On a linen cart, a cable must lift a caster's brake pin against its 90 N spring by at least 3.5 mm, and this shaft turns the pull into the lift. Along its axis, from the inner bearing's inboard face, two 8 × 16 × 5 mm ball bearings lie at 0 to 5 and 53 to 58 mm. A 4 mm thick crank, 20 mm long, sits just inboard and swings 43°. The pin is upright at 68 mm, 3.5 mm to one side of the shaft's axis; its head is 10 mm across, over a 3 mm neck. The shaft is put in from inboard through the 16 mm bore that holds the bearings. Floors are mopped; 400 a year.

An eccentric under the pin's head does the lifting. With a 5 mm throw, 43° of swing gives 2 × 5 × sin 21.5° = 3.7 mm. The eccentric is 4 mm thick and stands on a 14.6 mm disc, the largest part of the shaft, which still passes the 16 mm bore. It ends just short of the pin's neck, so it can turn on without jamming.

Spring load at the eccentric's tip gives 90 N × 4.6 mm over 6.3 mm³, about 66 MPa. Wear matters more, so I choose 420 stainless: it resists mop water and hardens to 50 HRC at the eccentric.

The shaft is turned, the eccentric is milled, and the two 8 mm seats are ground after hardening. Between them the shaft is relieved to 7.8 mm, so that the outer bearing is tight only over the seats as it goes on. A flat on a 7 mm end drives the crank, and an M3 thread retains it.

The model, in OpenSCAD:

```openscad
/*
Brake cam shaft. The hardened eccentric on its end lies under the head of the caster's brake pin; a flat on the other end takes the crank.

z = 0 is the crank's end of the shaft, 4.3 mm inboard of the inner bearing's inboard face, and z runs outboard to the pin.
The first number of REAR_STEM and both of CAM_BEARING_XS are distances from the cart's middle.
*/

$fn = 96;

REAR_STEM = [394, 200];
LEVER_T = 4;
CAM_D = 8;
CAM_BEARING_W = 5;
CAM_BEARING_XS = [326, 379];
CAM_THROW = 5;
CAM_PIN_D = 4;
CRANK_SEAT_D = 7;
CRANK_FLAT = 2.7;
PIN_NECK = 3;
eps = 0.01;

CRANK_X = CAM_BEARING_XS[0] - 0.5 - LEVER_T;
CAM_SEATS = CAM_BEARING_XS[1] + CAM_BEARING_W - CAM_BEARING_XS[0];
CAM_X = CRANK_X + 0.2;
CRANK_SEAT_L = LEVER_T - 0.2;
CAM_SEAT_D = CAM_D + 0.005;  // k5, ground
CAM_SHOULDER = CRANK_SEAT_L + 0.5 + CAM_SEATS;
CAM_HEAD = REAR_STEM[0] - 6.5 - CAM_X;
CAM_L = REAR_STEM[0] - PIN_NECK / 2 - 0.4 - CAM_X;
CAM_HEAD_D = 2 * CAM_THROW + CAM_PIN_D + 0.6;
CAM_RELIEF = [CAM_SHOULDER - CAM_SEATS / 2, CAM_SEATS - 2 * CAM_BEARING_W - 1, CAM_D - 0.2];  // place, width, diameter

// The solid shaft up to the eccentric pin, with its crank end chamfered.
module cam_shaft(edge = 0.3) {
    rotate_extrude()
        polygon([
            [0, 0],
            [CRANK_SEAT_D / 2 - edge, 0],
            [CRANK_SEAT_D / 2, edge],
            [CRANK_SEAT_D / 2, CRANK_SEAT_L],
            [CAM_SEAT_D / 2, CRANK_SEAT_L],
            [CAM_SEAT_D / 2, CAM_SHOULDER],
            [10.4 / 2, CAM_SHOULDER],
            [10.4 / 2, CAM_SHOULDER + 0.5],
            [CAM_HEAD_D / 2, CAM_SHOULDER + 0.5],
            [CAM_HEAD_D / 2, CAM_HEAD],
            [0, CAM_HEAD]
        ]);
}

module groove(place, width, d) {
    rotate_extrude()
        translate([d / 2, place - width / 2])
            square([d / 2, width]);
}

// A blind tapped hole that enters at z = 0 and runs up.
module tap(m, core, depth, deep) {
    translate([0, 0, -eps]) {
        cylinder(d = m, h = depth + eps);
        cylinder(d = core, h = deep + eps);
    }
}

difference() {
    union() {
        cam_shaft();
        translate([CAM_THROW, 0, CAM_HEAD - 1])
            cylinder(d = CAM_PIN_D, h = CAM_L - CAM_HEAD + 1);
    }
    groove(CAM_RELIEF[0], CAM_RELIEF[1], CAM_RELIEF[2]);
    translate([-CAM_D, -CAM_D, -1])
        cube([CAM_D - CRANK_FLAT, 2 * CAM_D, CRANK_SEAT_L + 1]);
    tap(m = 3, core = 2.5, depth = 9, deep = 12);
}
```
